This tube is the dry electronics housing of an underwater vehicle that works at 305 m: 3.1 MPa outside, 4.6 MPa at proof. Measured from its mid-length, end pieces close it at ±150 mm. Each has a 129.9 mm spigot, 24 mm long, with two O-rings for a 130 mm bore, and six M4 screws on a 140 mm circle. The ends sit in 148.8 mm holes of two plastic frame plates, each 12 mm thick with its outer face at ±150 mm. The electronics need 126 mm of clear bore. Foam shells are cut to suit and glued round the middle. Sea water, 40 a year.

The screws set the shape of the ends. On a 140 mm circle an M4 thread needs metal outside the circle, so each end is a land of 148 mm, 14 mm long. That leaves 3 mm of metal inside the thread and 2 mm outside it. The drilled holes stop within the land, so no screw opens a path for water.

Between the lands the tube is turned down to 140 mm, which saves weight and leaves room for foam. The bore is 128 mm, opened to 130 mm at the ends for the seals, with a lead-in for the O-rings.

The thinnest wall is 5 mm, where the seal bore runs under the waist: 4.6 × 140 / (2 × 5) = 64 MPa at proof, against a yield of about 240 MPa for 6061-T6. Drawn tube is the blank, turned and bored, then hard anodised against the sea.

CAD program (build123d, mm):

```python
"""Hull tube."""

import math
from build123d import *

FRAME_Y = 150  # outer faces of the cross frames
LEAD_IN = 0.5
PITCH = {2: 0.4, 3: 0.5, 4: 0.7, 5: 0.8, 6: 1, 8: 1.25, 10: 1.5, 12: 1.75, 16: 2}
TUBE_D, TUBE_BORE, SEAL_D, SPIGOT_L = 140, 128, 130, 24
LAND_D, LAND_L, LAND_PCD, LAND_SCREWS = 148, 14, 140, 6  # the tube's thick ends, to which flange and cap are screwed


def outline(corners):
    """A face through corners (x, y), (x, y, radius) or (x, y, -chamfer)."""
    return Face(Wire(path(corners, closed=True)))


def path(corners, closed=False):
    """Lines and arcs through the corners."""
    points, ends = [Vector(*c[:2]) for c in corners], []
    for k, (corner, here) in enumerate(zip(corners, points)):
        if len(corner) < 3:
            ends.append((here, None, here))
            continue
        back, on = (points[k - 1] - here).normalized(), (points[(k + 1) % len(points)] - here).normalized()
        half, size = math.radians(back.get_angle(on)) / 2, corner[2]
        run = size / math.tan(half) if size > 0 else -size
        crown = here + (back + on).normalized() * (size / math.sin(half) - size) if size > 0 else None
        ends.append((here + back * run, crown, here + on * run))
    edges = []
    for k, (start, crown, end) in enumerate(ends):
        if crown is not None:
            edges.append(Edge.make_three_point_arc(start, crown, end))
        elif start != end:
            edges.append(Edge.make_line(start, end))
        if closed or k + 1 < len(ends):
            edges.append(Edge.make_line(end, ends[(k + 1) % len(ends)][0]))
    return edges


def flipped(corners, sx=-1, sy=1):
    return [(c[0] * sx, c[1] * sy, *c[2:]) for c in reversed(corners)]


def whole(half, sx=-1, sy=1):
    return [*half, *flipped(half, sx, sy)]


def polar(radius, angle):
    return radius * math.cos(math.radians(angle)), radius * math.sin(math.radians(angle))


def circle_of(radius, count, first=0):
    return [polar(radius, first + 360 * k / count) for k in range(count)]


def facing(point, way):
    """A place whose z points that way."""
    return Location(Plane(point, z_dir=way))


def rod(diameter, low, high):
    return Solid.make_cylinder(diameter / 2, high - low, Plane.XY.offset(low))


def tapped(size, depth):
    """A blind thread along -z, with its tap drill three pitches deeper."""
    return rod(size, -depth, 0) + rod(round(size - PITCH[size] + 0.001, 1), -depth - 3 * PITCH[size], 0)


def turned(corners):
    """A body of revolution about z through corners (r, z)."""
    return Solid.revolve(Plane.XZ * outline(corners), 360, Axis.Z)


HULL_BOLTS = circle_of(LAND_PCD / 2, LAND_SCREWS, 30)

seat, waist = FRAME_Y - SPIGOT_L - 2, FRAME_Y - LAND_L
with BuildPart() as tube:
    add(turned(whole([(TUBE_D / 2, waist), (LAND_D / 2, waist), (LAND_D / 2, FRAME_Y, -LEAD_IN), (SEAL_D / 2 + 0.8, FRAME_Y), (SEAL_D / 2, FRAME_Y - 2.2), (SEAL_D / 2, seat), (TUBE_BORE / 2, seat - 1)], 1, -1)))
    with Locations(*[facing((*p, z), (0, 0, z)) for z in (FRAME_Y, -FRAME_Y) for p in HULL_BOLTS]):
        add(tapped(4, 9.5), mode=Mode.SUBTRACT)

result = tube.part
```
